- Carries everything in a 1U rack power unit, under a cover of 1.2 mm sheet. 10,000 a year.
- Datum: middle, front face, underside (x, y, z; mm). Envelope 444.5 × 114.3 × 43.5.
- Cover: inside faces x ±221.04, z 42.29; its flange hangs behind the front from y 1.51.
- Front, z 22.8: outlet faces Ø34, flats 28.6 apart in x, x −59.45, −20.55; 6-32 screws x −81.65, 1.65; Ø3 lamps x 163, 176.6, 190.2. Display 20.2 × 16: x −133.6, z 21.75.
- Rear, z 21.75: twelve 25.5 squares, x 143.4 leftward every 30.75; breaker neck Ø11, flat at +4.7, x 182.2; bushing Ø19, flats 16.8 apart in x, x 206. At x 170: M4 stud z 10.75, Ø6.4 clinch nut z 32.75.
- Floor, Ø4.2 standoffs: x 19, 154, 207 at y 9, 63; x −209.6, −89.6 at y 8, 34; x −10 at y 41.5, 74.5.
- Ends, M3: y 16, 38, 76.3, 98.3; z 10.75, 32.75.
- Cord pull 156 N; plugs 100 N in, 70 N out.

One piece has to locate both rows of outlets and the boards, so I fold floor, front, rear and ends from a single blank of 1.21 mm DC01. It is pierced, tapped and blanked in a die, folded on a brake with one inside radius of 1 mm, and powder coated with the threads masked.

The front wall runs the full height and hides the cover's edge. The rear wall stops 0.14 mm under the cover, room for two coats, and ends in a 9 mm lip that stiffens it above the row of cut-outs, where only 5.25 mm is left between holes.

The cord pulls near one end of that wall. Two tabs, 34 mm high, fold forward from the wall's ends and take the rearmost screws, so the pull goes into the cover and not only into the floor bend. A 2.3 mm gap parts the tabs from the end walls.

M3 threads need more than 1.21 mm of sheet, so each hole has a collar 1.1 mm high. The end walls stand 0.3 mm inside the cover, for paint and bend scatter.

CAD program (FreeCAD, mm):

```python
"""Chassis."""

import FreeCAD as App
import Part
from FreeCAD import Vector

WIDTH, DEPTH, HEIGHT = 444.5, 114.3, 43.5
SHEET, BEND_R, CORNER_R = 1.21, 1, 0.6
BEND_OUT = BEND_R + SHEET  # outside radius of the bends
MID = HEIGHT / 2
PAINT, COAT_ROOM = 0.07, 0.3  # a coat of powder; room for two coats and the bends' scatter between chassis and cover
WALL_TOP = HEIGHT - SHEET - 2 * PAINT
END_X = WIDTH / 2 - SHEET - COAT_ROOM  # outside of the chassis's end walls
CORNER_GAP = 0.6
WALL_X = END_X - CORNER_GAP
WALL_FOOT = 3.5  # above it the front wall hides the cover's ends
LIP = 9  # stiffens the rear wall
END_TOP, END_FRONT, END_REAR, RELIEF_W, RELIEF_D = 40, 10, 88, 2.5, 2.3  # end walls and their bend reliefs
TIE_L, TIE_H = 24, 34  # tabs that tie the rear wall to the cover against the cord's pull
END_SCREW_Y, END_SCREW_PITCH = 27, 22  # one square of screws at the front and one at the rear, so the ears reverse
END_SCREWS = [(y + i * END_SCREW_PITCH / 2, MID + j * END_SCREW_PITCH / 2)
              for y in (END_SCREW_Y, DEPTH - END_SCREW_Y) for i in (-1, 1) for j in (-1, 1)]
M3 = 3
COLLAR_H = 1.1
OUTLETS, OUTLET_X, OUTLET_PITCH = 12, 143.4, 30.75
CUTOUT = 25.5
OUTLET_XS = [OUTLET_X - i * OUTLET_PITCH for i in range(OUTLETS)]
DUPLEX_X, DUPLEX_Z, DUPLEX_PITCH, DUPLEX_SCREWS = -40, 22.8, 38.9, 83.3
DUPLEX_D = 34
DUPLEX_FLATS = 28.6
DUPLEX_PLAY = 0.4
NO_6_CLEAR = 4
METER_X = -133.6
DISPLAY_W = 20.2
DISPLAY_H = 16
DISPLAY_PLAY = 0.4
LAMP_X = 176.6
LAMP_Z = 22.8
LAMP_PITCH = 13.6
LAMP_XS = [LAMP_X + i * LAMP_PITCH for i in (-1, 0, 1)]
LAMP_WALL_HOLE = 4
CORD_X = 206
BUSH_HOLE = 19
BUSH_FLATS = 16.8
BREAKER_X = 182.2
NECK_D = 11
NECK_FLAT = 4.7
NECK_PLAY = 0.25
EARTH_X, GROUND_SCREW_Z, STUD_Z = 170, MID + 11, MID - 11
M4 = 4
CLINCH_HOLE = 6.4
STANDOFF_D = 4.2
SURGE_X, SURGE_Y, SURGE_L, SURGE_W = 14, 4, 198, 64
SURGE_HOLES = [(x, y) for x in (5, 140, SURGE_L - 5) for y in (5, SURGE_W - 5)]
METER_Y, METER_LEFT, METER_RIGHT, METER_W = 21, -48, 80, 34  # the meter board seen from the rear, about the display
METER_HOLES = [(x, s * (METER_W / 2 - 4)) for x in (METER_LEFT + 4, METER_RIGHT - 4) for s in (-1, 1)]
CT_X = -10
CT_Y = 58
CT_FEET = 33
STANDOFFS = [*[(SURGE_X + x, SURGE_Y + y) for x, y in SURGE_HOLES], *[(CT_X, CT_Y + s * CT_FEET / 2) for s in (-1, 1)],
             *[(METER_X - x, METER_Y - y) for x, y in METER_HOLES]]

X, Y = Vector(1, 0, 0), Vector(0, 1, 0)


def section(corners):
    """Face with square corners, given as points and their bend radii."""
    edges = []
    for i, (point, radius) in enumerate(corners):
        last_point, last_radius = corners[i - 1]
        next_point = corners[(i + 1) % len(corners)][0]
        back = (last_point - point).normalize()
        ahead = (next_point - point).normalize()
        start = point + back * radius
        edges.append(Part.LineSegment(last_point - back * last_radius, start).toShape())
        if radius:
            centre = point + (back + ahead) * radius
            middle = centre - (back + ahead).normalize() * radius
            edges.append(Part.Arc(start, middle, point + ahead * radius).toShape())
    return Part.Face(Part.Wire(edges))


def channel(height):
    """Section of a sheet as long as the chassis is inside the cover, bent up to a height at both ends."""
    return section([
        (Vector(-END_X, 0, height), 0),
        (Vector(-END_X, 0, 0), BEND_OUT),
        (Vector(END_X, 0, 0), BEND_OUT),
        (Vector(END_X, 0, height), 0),
        (Vector(END_X - SHEET, 0, height), 0),
        (Vector(END_X - SHEET, 0, SHEET), BEND_R),
        (Vector(SHEET - END_X, 0, SHEET), BEND_R),
        (Vector(SHEET - END_X, 0, height), 0),
    ])


def wall_hole(diameter, x, y, z):
    """A round hole through the front or rear wall, from y on."""
    return Part.makeCylinder(diameter / 2, SHEET, Vector(x, y, z), Y)


def wall_window(width, height, x, y, z):
    """A rectangular hole through the front or rear wall, from y on."""
    return Part.makeBox(width, SHEET, height, Vector(x - width / 2, y, z - height / 2))


def flatted(diameter, left, right):
    """A circle with flats at x = -left and x = right."""
    flats = Part.makeBox(left + right, SHEET, 2 * diameter, Vector(-left, 0, -diameter))
    return wall_hole(diameter, 0, 0, 0).common(flats)


def duplex_face(grow=0):
    return flatted(DUPLEX_D + 2 * grow, DUPLEX_FLATS / 2 + grow, DUPLEX_FLATS / 2 + grow)


# front wall, floor, rear wall and lip
chassis = section([
    (Vector(-WIDTH / 2, 0, HEIGHT), 0),
    (Vector(-WIDTH / 2, 0, 0), BEND_OUT),
    (Vector(-WIDTH / 2, DEPTH, 0), BEND_OUT),
    (Vector(-WIDTH / 2, DEPTH, WALL_TOP), BEND_OUT),
    (Vector(-WIDTH / 2, DEPTH - LIP, WALL_TOP), 0),
    (Vector(-WIDTH / 2, DEPTH - LIP, WALL_TOP - SHEET), 0),
    (Vector(-WIDTH / 2, DEPTH - SHEET, WALL_TOP - SHEET), BEND_R),
    (Vector(-WIDTH / 2, DEPTH - SHEET, SHEET), BEND_R),
    (Vector(-WIDTH / 2, SHEET, SHEET), BEND_R),
    (Vector(-WIDTH / 2, SHEET, HEIGHT), 0),
]).extrude(Vector(WIDTH, 0, 0))
feet = [Part.makeBox(WIDTH - 2 * WALL_X, 2 * END_FRONT, WALL_FOOT, Vector(x, -END_FRONT, 0))
        for x in (WALL_X - WIDTH, WALL_X)]
reliefs = [Part.makeBox(2 * RELIEF_D, DEPTH, HEIGHT, Vector(s * END_X - RELIEF_D, END_FRONT - RELIEF_W, 0))
           for s in (-1, 1)]
ends = channel(END_TOP).extrude(Vector(0, END_REAR - END_FRONT, 0))
ends.translate(Vector(0, END_FRONT, 0))
ties = channel(TIE_L).extrude(Vector(0, TIE_H, 0))
ties.rotate(Vector(0, 0, 0), X, 90)
ties.translate(Vector(0, DEPTH, MID - TIE_H / 2))
chassis = chassis.cut(feet).cut(reliefs).fuse(ends).fuse(ties).removeSplitter()

# free corners of the sheet
corners = [edge for edge in chassis.Edges
           if abs(edge.Length - SHEET) < 0.01
           and edge.CenterOfMass.z > SHEET + BEND_R
           and edge.CenterOfMass.y < DEPTH - SHEET]
chassis = chassis.makeFillet(CORNER_R, corners)

# tapped collars
collars = [Part.makeCylinder((M3 + SHEET) / 2, COLLAR_H, Vector(END_X - SHEET - COLLAR_H, y, z), X)
           for y, z in END_SCREWS]
collars += [collar.mirror(Vector(0, 0, 0), X) for collar in collars]
end_holes = [Part.makeCylinder(M3 / 2, 2 * END_X, Vector(-END_X, y, z), X) for y, z in END_SCREWS]
chassis = chassis.fuse(collars).cut(end_holes)

# floor
chassis = chassis.cut([Part.makeCylinder(STANDOFF_D / 2, SHEET, Vector(x, y, 0)) for x, y in STANDOFFS])

# front wall
duplex_faces = []
for s in (-1, 1):
    face = duplex_face(DUPLEX_PLAY)
    face.translate(Vector(DUPLEX_X + s * DUPLEX_PITCH / 2, 0, DUPLEX_Z))
    duplex_faces.append(face)
front_holes = [
    *[wall_hole(NO_6_CLEAR, DUPLEX_X + s * DUPLEX_SCREWS / 2, 0, DUPLEX_Z) for s in (-1, 1)],
    wall_window(DISPLAY_W + 2 * DISPLAY_PLAY, DISPLAY_H + 2 * DISPLAY_PLAY, METER_X, 0, MID),
    *[wall_hole(LAMP_WALL_HOLE, x, 0, LAMP_Z) for x in LAMP_XS],
]
chassis = chassis.cut(duplex_faces).cut(front_holes)

# rear wall
rear = DEPTH - SHEET
rear_holes = [
    *[wall_window(CUTOUT, CUTOUT, x, rear, MID) for x in OUTLET_XS],
    wall_hole(CLINCH_HOLE, EARTH_X, rear, GROUND_SCREW_Z),
    wall_hole(M4, EARTH_X, rear, STUD_Z),
]
bush_hole = flatted(BUSH_HOLE, BUSH_FLATS / 2, BUSH_FLATS / 2)
bush_hole.translate(Vector(CORD_X, rear, MID))
breaker_hole = flatted(NECK_D + 2 * NECK_PLAY, NECK_D, NECK_FLAT + NECK_PLAY)
breaker_hole.translate(Vector(BREAKER_X, rear, MID))
chassis = chassis.cut(rear_holes).cut(bush_hole).cut(breaker_hole).removeSplitter()

result = chassis
Part.show(result)
```
